A hoop of 32 mm tube guards the rear of a demolition robot, and each of its two legs needs a holder on the chassis side. The leg stands upright with its centre 20 mm out from the side plate's face; an M8 bolt crosses it fore and aft, 35 mm above its lower end. The flat plate behind it is free over a height of about 190 mm, and nothing may stand out more than 50 mm. A snagged cable can pull the hoop with 1 kN, 325 mm above the holder's mouth. The hoop must lift off for service, in mud and dust. Yearly need: 300.

A piece of tube does the whole job: the hoop's leg drops in and one bolt keeps it there. I saw it from S235 tube 40 × 3.5, whose 33 mm bore leaves 0.5 mm all round the 32 mm leg for paint and dirt. Its outside radius of 20 just touches the side plate when the leg's centre is 20 out, so it is welded straight on without a bracket.

Half the pull on each leg gives 500 N × 0.325 m = 163 N m. Over the 130 that the leg reaches in, that presses with about 1.25 kN at its lower end and 1.75 kN at the mouth, which is light for this wall.

The only machining is a 9 mm cross hole, 40 above the holder's lower end, for the M8 bolt; the leg then ends 5 above that end. Both ends stay open, so that grit and water fall through.

The part in build123d (millimetres):

```python
"""Bar socket."""

from functools import cache
from build123d import *

BAR_D = 32
SOCKET_L = 135
UP = (Align.CENTER, Align.CENTER, Align.MIN)


@cache
def make_ring(bore, outside, length):
    """A plain ring on z = 0: tube, bush or seal."""
    with BuildPart() as ring:
        Cylinder(outside / 2, length, align=UP)
        Hole(bore / 2)
    return ring.part


SOCKET_BOLT = 40


@cache
def make_bar_socket():
    with BuildPart() as socket:
        add(make_ring(BAR_D + 1, 40, SOCKET_L))
        with Locations(Plane((0, 0, SOCKET_BOLT), z_dir=(1, 0, 0))):
            Hole(4.5)
    return socket.part


result = make_bar_socket()
```
